The roof of a toy car overhangs its gearbox, and this piece holds it up at the right rear.

Origin: the lower fixing hole on the gearbox, at the piece's inner face. x is rearward, z up. The upper fixing hole is at (7, 31.7). Both take ribbed pins for 5 mm holes, 4.8 mm long, with collars against the inner face. The roof's elbow has the same kind of pin, at (-40, 71), and its collar meets this piece 5.5 mm inboard of the inner face. Other models need 5 mm holes at (-30, 62.9) and (-2.3, 39.7). They also need a slot 5 mm wide, its end centres at (3.1, 13.4) and (5.4, 23.9), and a 5 mm hole at (-15.5, 50.9) in a boss that stands 3 mm proud outboard.

With a child leaning on the roof, 17 N press down at the elbow, which the roof itself holds level. The roof's underside passes 7 mm above the elbow's hole; outboard, nothing is in the way. The piece stands in full sun. Expect 100,000 a year.

The roof's hole lies 47 mm ahead of the upper fixing, so this pillar is a bent cantilever: a short leg on the two gearbox pins, then an arm that slopes up and forward.

The arm's root decides the shell's section. 17 N at 47 mm make 800 N mm. A shell 9.4 mm wide and 5 mm deep, with a 1.4 mm skin and 1.3 mm walls, has about 54 mm³ there, so the stress is 15 MPa. ABS takes that easily, but plain ABS turns brittle in the sun, so the grade must be UV-stabilised. The two pins, 32 mm apart, hold the moment with 25 N each, besides the load itself.

It is injection moulded, flat outside and open inside, in a two-part mould without slides. At the roof end a 9 mm boss reaches 5.5 mm inboard to meet the elbow, so the plate itself needs no crank.

The two holes for other models sit in bosses along the arm. The leg also has a 5 mm wide slot, and the arm a raised boss with a through hole.

The slot is the most stressed place. It leaves two strips, 2.2 mm wide and 5 mm deep, that run straight for 10.8 mm. The pins' 25 N bend each with 12.5 N at 5.4 mm, or 17 MPa. The moment at mid-slot, 470 N mm on strips 7.2 mm apart, adds 6 MPa. ABS yields at some 40 MPa, so it takes these 23 MPa too.

CAD program (FreeCAD, mm):

```python
"""Rear pillar right.

The result has the lower fixing hole at its origin, but at the outer face: x runs rearward, y up and z inboard, so the inner face is at z = 5.
Until the last step, places are (x, z) in the car's side view, from the ground under the rear axle, and w is the distance out from the car's middle plane.
"""

import math
import FreeCAD as App
import Part
from FreeCAD import Vector


def polar(at, radius, angle):
    return at[0] + radius * math.cos(math.radians(angle)), at[1] + radius * math.sin(math.radians(angle))


def bearing(a, b):
    return math.degrees(math.atan2(b[1] - a[1], b[0] - a[0]))


HOLE = 5
BEAM_R = 4.5
PLATE = 5
WALL = 1.3
SKIN = 1.4
BOSS_D = 7.6
DRAFT = 1
CORE_DRAFT = 0.6
LEAD_IN = 0.3
LAND = 2.6  # the length over which a seat or peg grips without draft
REAR_TOP = (-35, 127.6)
REAR_PILLAR_W = 30
REAR_TOP_W = 19.5
REAR_PILLAR_PINS = [(5, 56.6), (12, 88.3)]
REAR_PILLAR_SPARES, REAR_PILLAR_BOSS = [(-25, 119.5), (2.7, 96.3)], (-10.5, 107.5)
REAR_PILLAR_SLOT = ((10.4, 80.5), (8.1, 70))
REAR_PILLAR_OUTLINE = [(*REAR_PILLAR_PINS[0], 4.7), (*REAR_PILLAR_PINS[1], 4.7), (*REAR_TOP, 4.7), (6.7, 86.5)]


def outline(corners, z, inset=0):
    """The wire at z drawn anticlockwise through corners (x, y) and round circles (x, y, r), moved inward by the inset."""
    corners = [(*c, 0)[:3] for c in corners]
    outs = []
    for a, b in zip(corners, corners[1:] + corners[:1]):
        outs.append(bearing(a, b) - math.degrees(math.acos((a[2] - b[2]) / math.dist(a[:2], b[:2]))))
    turns = []
    for corner, before, after in zip(corners, outs[-1:] + outs[:-1], outs):
        half = (after - before) % 360 / 2
        if corner[2]:
            places = [polar(corner, corner[2] - inset, before + angle) for angle in (0, half, 2 * half)]
        else:
            places = [polar(corner, -inset / math.cos(math.radians(half)), before + half)]
        turns.append([Vector(x, y, z) for x, y in places])
    edges = []
    for turn, following in zip(turns, turns[1:] + turns[:1]):
        if len(turn) == 3:
            edges.append(Part.Arc(*turn).toShape())
        edges.append(Part.LineSegment(turn[-1], following[0]).toShape())
    return Part.Wire(edges)


def slot(a, b, width):
    return [(*a, width / 2), (*b, width / 2)]


def slope(length, angle=DRAFT):
    return abs(length) * math.tan(math.radians(angle))


def pad(corners, z0, z1, taper=DRAFT, inset=0):
    """A solid within the outline from z0 to z1, narrowing by the taper."""
    sections = [outline(corners, z0, inset), outline(corners, z1, inset + slope(z1 - z0, taper))]
    if z1 < z0:
        sections.reverse()
    faces = []
    for face in Part.makeLoft(sections, True, True).Faces:
        # the loft makes splines of the flat walls beside a sharp corner
        if isinstance(face.Surface, Part.BSplineSurface):
            points = [vertex.Point for vertex in face.OuterWire.OrderedVertexes]
            face = Part.Face(Part.makePolygon(points + points[:1]))
        faces.append(face)
    return Part.Solid(Part.Shell(faces))


def boss(at, d, z0, z1, taper=DRAFT):
    """A round boss or pocket, d across at z0, narrowing to z1."""
    end = d / 2 - slope(z1 - z0, taper)
    return turned([(0, z0), (d / 2, z0), (end, z1), (0, z1)], at)


def turned(profile, at):
    """Revolves a profile of (r, z) about the upright through at."""
    points = [Vector(r, 0, z) for r, z in profile]
    face = Part.Face(Part.makePolygon(points + points[:1]))
    return face.revolve(Vector(0, 0, 0), Vector(0, 0, 1), 360).translated(Vector(*at, 0))


def blend(at, d, root, radius, within):
    """A fillet round the root of a boss, as far as the piece's outline goes."""
    r = d / 2 - 0.1
    x, z = polar((r + radius, root + radius), radius, 225)
    start, middle, end = Vector(r + radius, 0, root), Vector(x, 0, z), Vector(r, 0, root + radius)
    arc = Part.Arc(start, middle, end).toShape()
    lines = Part.makePolygon([end, Vector(0, 0, root + radius), Vector(0, 0, root), start])
    face = Part.Face(Part.Wire([arc, *lines.Edges]))
    body = face.revolve(Vector(0, 0, 0), Vector(0, 0, 1), 360).translated(Vector(*at, 0))
    return body.common(within)


def bore(at, mouth, end, d=HOLE):
    """A pin hole right through, with a lead-in at the mouth and at the end. A long one opens out behind its seat."""
    r, length = d / 2, end - mouth
    if length > 2 * (LAND + LEAD_IN):
        wide = r + slope(length - PLATE)
        far = [(r, PLATE), (wide, length - LEAD_IN), (wide + LEAD_IN, length)]
    else:
        far = [(r, length - LEAD_IN), (r + LEAD_IN, length)]
    return turned([(x, mouth + z) for x, z in [(0, 0), (r + LEAD_IN, 0), (r, LEAD_IN), *far, (0, length)]], at)


def beam(corners, low, high, bosses, ribs, wide):
    """A beam of the kit: an outline under a flat face, cored from behind between its bosses and ribs."""
    pockets = pad(corners, low - 0.1, high - SKIN, inset=WALL)
    for at, d in [(at, BOSS_D) for at in bosses] + wide:
        pockets = pockets.cut(boss(at, d - 0.3, low - 0.2, high, -CORE_DRAFT))
    for a, b, width in ribs:
        pockets = pockets.cut(pad(slot(a, b, width + 0.2), high, low - 0.2, CORE_DRAFT))
    cells = [cell for cell in pockets.Solids if cell.Volume > 6]
    return pad(corners, low, high).cut(cells)


def rear_pillar():
    holes, inner = [*REAR_PILLAR_PINS, *REAR_PILLAR_SPARES], REAR_PILLAR_W - PLATE
    part = beam(
        REAR_PILLAR_OUTLINE,
        inner,
        REAR_PILLAR_W,
        [*holes, REAR_PILLAR_BOSS],
        [(REAR_PILLAR_SLOT[1], REAR_PILLAR_PINS[1], BOSS_D)],
        [(REAR_TOP, 9.6)],
    )
    part = part.makeChamfer(0.3, [e for e in part.Edges if e.CenterOfMass.z > REAR_PILLAR_W - 0.01])
    within = pad(REAR_PILLAR_OUTLINE, REAR_PILLAR_W, REAR_PILLAR_W + 3, inset=0.45)
    for added in [
        boss(REAR_TOP, 2 * BEAM_R, inner, REAR_TOP_W),
        boss(REAR_PILLAR_BOSS, BOSS_D + 0.4, REAR_PILLAR_W, REAR_PILLAR_W + 3),
        blend(REAR_PILLAR_BOSS, BOSS_D + 0.4, REAR_PILLAR_W, 1.5, within),
    ]:
        part = part.fuse(added).removeSplitter()
    for at in holes:
        part = part.cut(bore(at, inner, REAR_PILLAR_W))
    part = part.cut(bore(REAR_TOP, REAR_TOP_W, REAR_PILLAR_W))
    part = part.cut(bore(REAR_PILLAR_BOSS, inner, REAR_PILLAR_W + 3))
    part = part.cut(pad(slot(*REAR_PILLAR_SLOT, HOLE), REAR_PILLAR_W, inner))
    return part.removeSplitter()


part = rear_pillar()
at = REAR_PILLAR_PINS[0]
w = REAR_PILLAR_W

result = part.mirror(Vector(0, 0, 0), Vector(0, 0, 1)).translated(Vector(-at[0], -at[1], w))
Part.show(result)
```
